Tool pots swing 90° on this pin whenever their tool is called; the magazine has 24 of them, so plan for 7,200 pins a year.

The pot's glass-filled nylon lug is 50 mm wide with a 12.1 mm bore. On both sides of it the pin lies in an open groove in an aluminium disc. The grooves are 12.02 mm wide and 12 mm deep, and measure 100 mm from end to end across the lug's gap. The corners at their ends have a radius of 3 mm. Washers Ø30, centred 57.3 mm to each side of the lug's middle, close the grooves flush with the disc's face and must hold the pin in.

The worst pull is 1.3 kN, out of the grooves. There is coolant mist and little grease.

Groove and bore settle the diameter at 12 mm. That fills the groove to the disc's face, so the washers can hold the pin down, and leaves the lug 0.1 mm to swing on.

The washers alone take the 1.3 kN, so the pin bends between their edges. With the pull spread over the lug, 650 N × (42.3 − 12.5) mm makes 19 N m, or about 115 MPa; shear is only about 6 MPa. C45 yields at about 340 MPa even before hardening, so strength isn't the issue. Wear in the glass-filled lug is, so I turn the pin from C45, harden it by induction and grind it.

The length is the one real choice. A washer's edge comes within 42.3 mm of the middle. At 96 mm long, each end reaches 48 mm and lies 5.7 mm under its washer, yet stops 2 mm short of the groove's end. Chamfers of 1 mm help the pin into the lug and clear the groove's rounded corners. Those corners leave it only about 0.2 mm of play each way, so it may be cut a little short but not long.

There is no head, flat or cross hole, so it goes in either way round.

The part in build123d (millimetres):

```python
"""Pivot pin."""

from functools import cache
from build123d import *

UP = (0, 0, 1)
RIGHT = (1, 0, 0)
BACK = (0, 1, 0)
ORIGIN = (0, 0, 0)
PIVOT_D = 12
PIVOT_LENGTH = 96


def facing(at, way):
    """A place whose z axis points this way."""
    return Plane(at, x_dir=RIGHT if abs(way[0]) < 1e-6 else BACK if abs(way[1]) < 1e-6 else UP, z_dir=way).location


def facings(points, way):
    """Places at these points; way is one for all, or a list with one for each."""
    return Locations(*map(facing, points, way if isinstance(way, list) else [way] * len(points)))


def outline(*points, mode=Mode.ADD):
    turning = sum(a[0] * b[1] - b[0] * a[1] for a, b in zip(points, points[1:] + points[:1]))
    Polygon(*(points if turning > 0 else points[::-1]), align=None, mode=mode)


def turned(profile, points=(ORIGIN,), way=UP, mode=Mode.ADD):
    """Revolves (radius, height) corners, with an edge radius as third number, about an axis at each point."""
    with BuildPart(mode=Mode.PRIVATE) as round_body:
        with BuildSketch(Plane.XZ) as section:
            outline(*[p[:2] for p in profile])
            for r, z, radius in (p for p in profile if len(p) == 3):
                fillet(section.vertices().sort_by_distance((r, z, 0))[0], radius)
        revolve(axis=Axis.Z)
    with facings(points, way):
        add(round_body.part, mode=mode)


def steps(start, *lengths, bore=0, lead=0, edge=0):
    """The profile of a stepped round: (diameter, end) after (diameter, end), with a lead-in at both ends and a chamfer on each shoulder's edge."""
    profile = []
    for d, end in lengths:
        profile += [(d / 2, profile[-1][1] if profile else start), (d / 2, end)]
    (r0, z0), (r1, z1) = profile[0], profile[-1]
    for k in range(len(profile) - 3, 0, -2):
        (before, z), (after, _) = profile[k:k + 2]
        if edge and after - before >= 2 * edge:
            profile[k + 1:k + 2] = [(after - edge, z), (after, z + edge)]
        elif edge and before - after >= 2 * edge:
            profile[k:k + 1] = [(before, z - edge), (before - edge, z)]
    if lead:
        profile = [(r0 - lead, z0), (r0, z0 + lead), *profile[1:-1], (r1, z1 - lead), (r1 - lead, z1)]
    return [(bore / 2, z0), *profile, (bore / 2, z1)]


@cache
def make_pivot_pin():
    with BuildPart() as pin:
        turned(steps(-PIVOT_LENGTH / 2, (PIVOT_D, PIVOT_LENGTH / 2), lead=1))
    return pin.part


result = make_pivot_pin()
```
